- Insulates the end of a stator core and shapes the coils there; one at each end.
- Datum: core end face z = 0, outward positive, on the shaft axis.
- Core: 74 bore; twelve parallel teeth 10.5 wide; slot backs flat, 50.3 from the axis; slot mouths 3 wide.
- Slot liners, 0.3 thick, stand 4 out of the core and have sharp edges.
- Each tooth takes 48 turns of 0.9 mm wire, laid by a needle from the bore. The coil builds up 3.5 mm at the bore side and 6.4 at the back.
- Earthed castings leave 104 across flats at the core, 103 at z = 14, and 17 of height.
- Winding at up to 150 °C on a 600 V link; dipped in resin.
- 40,000 a year.

PPS-GF40 keeps its shape at 150 °C and fills thin walls, so I mould the whole ring in one shot. The same part serves both ends.

A foot 4 mm high repeats the core's slots and holds the liners' ends. Over each tooth lies a saddle 1.5 mm thick and 11.1 wide. It covers the liners' edges, and its 1.2 mm corner radii turn the wire without nicking the enamel.

A cheek at the bore side rises to 11 mm. The coil reaches 4 + 1.5 + 3.5 = 9 mm there, so no turn can slip toward the rotor. At the back the coil reaches 11.9 mm, and a collar 13.5 mm high parts it from the castings. The ring's bore is 75 mm, half a millimetre behind the core's all round. The foot is cored out under each saddle to keep the walls even.

CAD program (CadQuery, mm):

```python
"""Coil former."""

from math import cos, radians, sin, tan
import cadquery as cq

DRAFT = 1
CORE_DRAFT = 2
TEETH = 12
TOOTH_W = 10.5
SLOT_IN, SLOT_BACK, SLOT_MOUTH, SLOT_R = 38.6, 50.3, 3, 0.8  # the back is square to each tooth
LINER_T, LINER_OVER = 0.3, 4  # the liner stands out of the core by the winding's creepage distance
FORMER_FLAT, FORMER_BORE, SADDLE_T, SADDLE_R = 51.6, 75, 1.5, 1.2  # the saddles carry the wire over the liners' edges
CHEEK_T, CHEEK_H, FORMER_H, FORMER_R = 1.5, 11, 13.5, 10
COIL_IN = 39.3
COIL_OUT = SLOT_BACK - LINER_T
PITCH = 360 / TEETH
WINDOW_W = TOOTH_W + 2 * LINER_T


def slope(angle):
    return tan(radians(angle))


def turned(x, y, angle):
    a = radians(angle)
    return (x * cos(a) - y * sin(a), x * sin(a) + y * cos(a))


def drafted(sketch, length, angle):
    """A prism that narrows away from its sketch; a negative length runs toward the core."""
    return (
        cq.Workplane("XY", origin=(0, 0, LINER_OVER))
        .placeSketch(sketch)
        .extrude(length, taper=angle)
    )


def ring(body, start=0):
    """Twelve copies of a body round the axis."""
    shape = body.val()
    return (
        cq.Workplane("XY")
        .polarArray(0, start, 360, TEETH)
        .eachpoint(lambda loc: shape.moved(loc))
    )


def slot_corners():
    """Half of the slot that lies along X, between two parallel-sided teeth: at the tooth's tip, at its root, and in the middle of the back."""
    flank, lean = TOOTH_W / 2, cos(radians(PITCH / 2))
    return [
        (SLOT_IN, SLOT_IN * slope(PITCH / 2) - flank / lean),
        turned(SLOT_BACK, -flank, PITCH / 2),
        (SLOT_BACK / lean, 0),
    ]


def slot_outline():
    half = slot_corners()
    points = [(x, -y) for x, y in half[:-1]] + half[::-1]
    return cq.Sketch().polygon(points + points[:1]).vertices().fillet(SLOT_R).reset()


def twelve_flats(apothem, corner):
    return (
        cq.Sketch()
        .regularPolygon(apothem / cos(radians(PITCH / 2)), TEETH)
        .vertices()
        .fillet(corner)
        .reset()
    )


def former_collar():
    """The wall round the coils' ends, which parts them from the castings."""
    height = FORMER_H - LINER_OVER
    outside = drafted(twelve_flats(FORMER_FLAT, FORMER_R), height, CORE_DRAFT)
    inside = drafted(twelve_flats(COIL_OUT, SLOT_R - LINER_T), height, -DRAFT / 2)
    return outside.cut(inside)


# its foot has the sheets' slots and takes the liners' ends; each tooth is cored out under its saddle
bore = drafted(cq.Sketch().circle(FORMER_BORE / 2), -LINER_OVER, -DRAFT / 2)
slot = drafted(slot_outline(), -LINER_OVER, -DRAFT / 2)
mouth = drafted(
    cq.Sketch().push([(SLOT_IN - 1, 0)]).rect(4, SLOT_MOUTH).reset(),
    -LINER_OVER,
    -DRAFT / 2,
)
core = drafted(
    cq.Sketch()
    .push([((COIL_IN + COIL_OUT) / 2, 0)])
    .rect(COIL_OUT - COIL_IN, TOOTH_W - 2 * SADDLE_T)
    .reset()
    .vertices()
    .fillet(1)
    .reset(),
    -LINER_OVER,
    -DRAFT / 2,
)
foot = (
    drafted(twelve_flats(FORMER_FLAT, FORMER_R), -LINER_OVER, DRAFT / 2)
    .cut(bore)
    .cut(ring(slot))
    .cut(ring(mouth))
    .cut(ring(core, PITCH / 2))
)

# saddle and collar overhang the liners' edges, and a cheek keeps the coil off the bore
cheek = (
    cq.Workplane("XY", origin=(COIL_IN - CHEEK_T / 2, 0, LINER_OVER))
    .rect(CHEEK_T, WINDOW_W)
    .extrude(CHEEK_H - LINER_OVER, taper=DRAFT)
)
saddle = (
    cq.Workplane("XY", origin=(COIL_IN - CHEEK_T / 2, 0, LINER_OVER))
    .box(COIL_OUT - COIL_IN + CHEEK_T, WINDOW_W, SADDLE_T, centered=(False, True, False))
    .edges("|X and >Z")
    .fillet(SADDLE_R)
    .union(cheek)
)

result = foot.union(former_collar()).union(ring(saddle, PITCH / 2))
```
